A circuit board in a drone's bay receives 400 V DC. When the bay is open for service, fingers and loose leads must not reach it.

Datum: the board's centre, on its underside.

- Board: 110 x 32 x 1.6 mm, standing on 10 mm spacers.
- Its M3 button-head screws, on 102 x 25 mm, pass down through board and spacers and may hold the cover too.
- Three cable plugs, each 15 mm along x and 15.2 along y, enter from above at x -45, 29 and 45.5, y 0. Their sockets stand 12 mm high on the board.
- Plugs must come out with the cover in place.
- The cover must insulate and stay in place under vibration.
- Dry, sealed bay; 50 a year.

The cover has to insulate, weigh little and fit one board, so it is a 0.9 mm box of sintered PA12, left unpainted because nobody sees it in the closed bay.

Inside it is 17 mm high above the board, which leaves 5 mm over the plug sockets. The walls run 9.5 mm below the board's underside (`INLET_SKIRT`), so its edges are covered as well. The board stands 10 mm up, so walls that ended 3 mm below it would leave 7 mm open under them, and a loose lead could reach the live solder joints there. The longer walls leave a gap of 0.5 mm.

Four wells, 6.2 mm wide, reach down to the board. The board's own screws clamp their thin floors, and no extra fasteners are needed.

Each plug gets a window of 19 x 16 mm. The two plugs on the right stand only 16.5 mm apart, so their windows run together into one opening of 35.5 x 16. With both plugs in, the gaps are 2 mm or less. With a plug out, a finger could enter, so the line must be dead before one is pulled.

The part in FreeCAD (millimetres):

```python
"""Inlet cover. Keeps fingers and loose leads from the 400 V parts; z = 0 is the board's underside."""

import FreeCAD as App
import Part
from FreeCAD import Vector

CLEAR = {3: 3.4, 4: 4.5, 5: 5.5, 6: 6.6}  # clearance holes, ISO 273
PRINT_GAP = 0.3
BOARD_T = 1.6
LINE_IN_PLUG = (-47, 0, -90)
LINE_OUT_PLUGS = [(43.5, 0, -90), (27, 0, -90)]
INLET = (110, 32)
INLET_SCREWS = (102, 25)
INLET_COVER_H, INLET_COVER_T, INLET_SKIRT, INLET_WELL_D = 17, 0.9, 9.5, 6.2  # the skirt ends 0.5 mm above the foot of the 10 mm spacers
PLUG_WINDOW, PLUG_OVERHANG = (19, 16), 2


def grid(size, centre=(0, 0)):
    return [(centre[0] + sx * size[0] / 2, centre[1] + sy * size[1] / 2) for sx in (1, -1) for sy in (1, -1)]


def block(size, z0, z1, centre=(0, 0)):
    """Upright box, centred in x and y."""
    corner = Vector(centre[0] - size[0] / 2, centre[1] - size[1] / 2, z0)
    return Part.makeBox(size[0], size[1], z1 - z0, corner)


def pegs(at, d, z0, z1):
    """Upright cylinders, for a row of bosses or holes."""
    return [Part.makeCylinder(d / 2, z1 - z0, Vector(x, y, z0)) for x, y in at]


top, t, room, screws = BOARD_T + INLET_COVER_H, INLET_COVER_T, [side + 2 * PRINT_GAP for side in INLET], grid(INLET_SCREWS)

cover = block([side + 2 * t for side in room], -INLET_SKIRT, top + t)
cover = cover.makeFillet(t, [e for e in cover.Edges if e.BoundBox.ZLength > 1])
cover = cover.cut(block(room, -INLET_SKIRT, top))
for x, y, _ in (LINE_IN_PLUG, *LINE_OUT_PLUGS):
    cover = cover.cut(block(PLUG_WINDOW, top, top + t, (x + PLUG_OVERHANG, y)))
cover = cover.multiFuse(pegs(screws, INLET_WELL_D + 2 * t + PRINT_GAP, BOARD_T, top)).removeSplitter()
for peg in pegs(screws, INLET_WELL_D, BOARD_T + t, top + t) + pegs(screws, CLEAR[3], BOARD_T, top):
    cover = cover.cut(peg)

result = cover.removeSplitter()
Part.show(result)
```
